Visitors must see where to hold their card. Behind that spot on the robot's front sits a card reader, and this part marks the spot and carries the reader. Our card spots are teal.

The shell is 3 mm ABS. Heights are from the floor, y from the drive axle, front −y. Above z 440 its outside is flat and leans back 12°, through y −136.5 at z 440. Below, it sweeps forward in a hollow arc of R110, centred at y −244.1, z 462.9. The opening, seen from the front, is 44 wide and 38 high with R4 corners, centred at x 0, z 436.

The reader is a flat 40 × 32 board that is glued on from inside and has to read through the part. Keep the outside within 6 mm of the shell. Expect thumbs, cards and wiping every day. One per robot, 200 a year.

The pad covers an opening partly on a flat and partly on a hollow face, so its back must match both. That suits printing. Teal resin, printed face up, gives the colour throughout, so wear shows no other colour and there is no paint to rub off.

The face is flat, 52 × 47 mm, tilted back 16° and 3 mm proud in the middle, so a finger finds it. Its edge is rounded 0.8 mm. It laps the opening by about 4 mm at the top and sides and 3.4 mm at the bottom, and the lap's back follows the shell. A thumb's push therefore goes into the shell and not into the glue.

A plug fills the opening with 0.3 mm of play all round, which centres the pad. It ends in a flat back, parallel to the face, where the reader is glued. Face to back measures 8 mm, all of it plastic with no metal, so the reader's field passes.

The model, in build123d:

```python
"""Reader pad."""

import math
from functools import cache
from build123d import *

UP = (0, 0, 1)
FRONT_R, REAR_R = 80, 85
FLOOR_Z, FLOOR_T, BODY_TOP, BODY_HALF, BODY_END = 228, 4, 1126, 200, 215
SEAM_Y = 57
SHELL_DRAFT = 1.5
CROWN_R = 480
SHOULDER_R = 102
FRONT_EDGE = 15
LEAN, FACE_Y, FACE_Z, SWEEP_R, SWEEP_Z = 12, -68.5, 760, 110, 440
OPENING, OPENING_R, RECESS, RECESS_LAND, RECESS_BEVEL, RECESS_BLEND = (309, 539), 7, 4, 2, 8, 5
READER_Z, READER_PAD, READER_RISE, READER_LEAN, READER_HOLE, READER_DEEP = 436, (52, 47), 3, 16, (44, 38), 5
BODY_LOW = FLOOR_Z + FLOOR_T


def sin(angle):
    return math.sin(math.radians(angle))


def cos(angle):
    return math.cos(math.radians(angle))


def tan(angle):
    return math.tan(math.radians(angle))


def facing(point, way, x=None):
    """A place whose z points that way."""
    return Plane(point, x_dir=x or ((0, 1, 0) if abs(way[0]) > 0.5 else (1, 0, 0)), z_dir=way).location


def face_y(z):
    return FACE_Y + (z - FACE_Z) * tan(LEAN)


FACE = facing((0, FACE_Y, FACE_Z), (0, -cos(LEAN), sin(LEAN)))
READER_FACE = facing((0, face_y(READER_Z), READER_Z), (0, -cos(READER_LEAN), sin(READER_LEAN)))


def rim_of(faces):
    """The edges round a patch of faces."""
    edges = [e for f in faces for e in f.edges()]
    return [e for e in edges if sum(e.is_same(other) for other in edges) == 1]


def tower(way, t, low):
    """One half of the body before its face or back is cut: the arch, drafted from the seam, with round upright corners."""
    centre_x = BODY_HALF - SHOULDER_R
    span = math.degrees(math.asin(centre_x / (CROWN_R - SHOULDER_R)))
    centre_z = BODY_TOP - CROWN_R + (CROWN_R - SHOULDER_R) * cos(span)
    with BuildPart() as body:
        with BuildSketch():
            with BuildLine():
                CenterArc((0, BODY_TOP - CROWN_R), CROWN_R - t, 90 - span, 2 * span)
                CenterArc((centre_x, centre_z), SHOULDER_R - t, 0, 90 - span)
                CenterArc((-centre_x, centre_z), SHOULDER_R - t, 90 + span, 90 - span)
                Polyline((BODY_HALF - t, centre_z), (BODY_HALF - t, low), (t - BODY_HALF, low), (t - BODY_HALF, centre_z))
            make_face()
        extrude(amount=BODY_END - way * SEAM_Y - t, dir=UP, taper=SHELL_DRAFT)
        fillet(body.faces().sort_by(Axis.Z)[-1].edges().sort_by(Axis.Y)[1:], (FRONT_R if way < 0 else REAR_R) - t)
    return facing((0, SEAM_Y, 0), (0, way, 0), (-way, 0, 0)) * body.part


@cache
def front_skin(t, low=BODY_LOW - 50):
    """Upright chin, hollow sweep and leaning face, with the bevelled recess of the screen."""
    centre = (face_y(SWEEP_Z) - SWEEP_R * cos(LEAN), SWEEP_Z + SWEEP_R * sin(LEAN))
    with BuildPart() as body:
        add(tower(-1, t, low))
        with BuildSketch(Plane.YZ):
            with BuildLine():
                sweep_arc = CenterArc(centre, SWEEP_R + t, -90, 90 - LEAN)
                top = sweep_arc @ 1 + Vector(sin(LEAN), cos(LEAN)) * (BODY_TOP - SWEEP_Z + 60)
                Polyline(sweep_arc @ 1, top, (centre[0], top.Y), sweep_arc @ 0)
            make_face()
        extrude(amount=BODY_HALF + 10, both=True, mode=Mode.SUBTRACT)
        fillet(rim_of([f for f in body.faces() if abs(f.center().X) < 1 and f.center().Z > centre[1] - SWEEP_R and f.normal_at().Y < -0.3]), FRONT_EDGE - t)
        slope = math.degrees(math.atan(RECESS / RECESS_BEVEL))
        grow = RECESS_LAND + RECESS_BEVEL + 1 / tan(slope) + t * tan(slope / 2)
        with BuildSketch(Plane(FACE).offset(1 - t)):
            RectangleRounded(OPENING[0] + 2 * grow, OPENING[1] + 2 * grow, OPENING_R + grow)
        extrude(amount=RECESS + 1, dir=-Plane(FACE).z_dir, taper=90 - slope, mode=Mode.SUBTRACT)
        fillet(body.faces().sort_by_distance(FACE.position)[0].edges(), RECESS_BLEND + t)
    return body.part


def reader_opening(gap=0):
    with BuildSketch() as outline:
        with Locations((0, READER_Z)):
            RectangleRounded(READER_HOLE[0] - 2 * gap, READER_HOLE[1] - 2 * gap, 4)
    return outline.sketch


with BuildPart() as pad:
    with BuildSketch(Plane(READER_FACE).offset(READER_RISE)):
        RectangleRounded(*READER_PAD, 2)
    extrude(amount=-READER_RISE - READER_DEEP)
    fillet(pad.faces().sort_by(Axis(Plane(READER_FACE).origin, Plane(READER_FACE).z_dir))[-1].edges(), 0.8)
    with BuildSketch(Plane.XZ):
        add(reader_opening(0.3))
    plug = extrude(amount=BODY_END, mode=Mode.PRIVATE)
    add(front_skin(0) - plug, mode=Mode.SUBTRACT)

result = pad.part
```
